- Middle shaft of a two-stage belt gear. It links a 60-tooth wheel to a 20-tooth pinion.
- Datum: the outer face of one case wall, z = 0. The other wall's outer face is at -66, and both walls are 10 thick.
- Two bearings of 10 bore. Their flanges end at z = 1.5 and -67.5, and must hold the shaft endways.
- Both pulleys sit between the walls, have 10 mm bores, and are held by M4 set screws.
- They are put in through a window first; the shaft is then pushed through from one end.
- Peak torque 1.8 N m. The pinion's belt pulls 188 N, 25 mm from one wall's outer face.
- It may stand out 8 mm past each wall.
- 500 a year.

Since the shaft is pushed through bearings and pulleys that are already in place, it can't have a shoulder. It is one plain diameter, ground to 9.98, which slips into the 10 mm bores. Left loose, the bearings' inner rings would creep round it under the belts' pull and wear it, so they are bonded to it with a retaining compound that lets go when warmed.

Clips hold it endways instead. A groove 8 across lies just outside each bearing flange, with about 0.2 mm of play, and the shaft ends a few millimetres beyond. That makes it 76 long.

One flat, 0.5 deep and 46 long, covers the space between the walls. The set screws bear on it, so they can't slip round, and the burrs they raise stay below the diameter and don't jam the shaft on its way out.

The pinion's 188 N bend it with about 2.8 N m, some 33 MPa before belt preload. That is little for 42CrMo4. I choose that steel because the screws' points dent it less. It is turned from bar, milled for the flat, and ground.

The model, in CadQuery:

```python
"""Short shaft."""

import cadquery as cq

CASE = (160, 78, 66)
CASE_WALL = 10
SHAFT_D, SHAFT_FLAT, SHAFT_PAST, CLIP_D, CLIP_T, CLIP_PLAY = 10, 0.5, 5, 8, 1, 0.2  # DIN 6799 clips
BEARING_FLANGE = 1.5
PLAY = 0.02

end = SHAFT_PAST
r, start = (SHAFT_D - PLAY) / 2, -CASE[2] - SHAFT_PAST

groove = CLIP_T + 0.05
clip = BEARING_FLANGE + CLIP_PLAY - PLAY
clips = (clip, -CASE[2] - clip - groove)
flat = (CASE_WALL - CASE[2], -CASE_WALL)

shaft = (
    cq.Workplane("XY", origin=(0, 0, start))
    .circle(r)
    .extrude(end - start)
    .faces("<Z or >Z")
    .edges()
    .chamfer(0.5)
)

for z in clips:
    shaft = shaft.cut(
        cq.Workplane("XY", origin=(0, 0, z))
        .circle(SHAFT_D / 2 + 1)
        .circle(CLIP_D / 2)
        .extrude(groove)
    )

result = shaft.cut(
    cq.Workplane("XY", origin=(0, SHAFT_D / 2 - SHAFT_FLAT, flat[0]))
    .box(SHAFT_D, SHAFT_D / 2, flat[1] - flat[0], centered=(True, False, False))
)
```
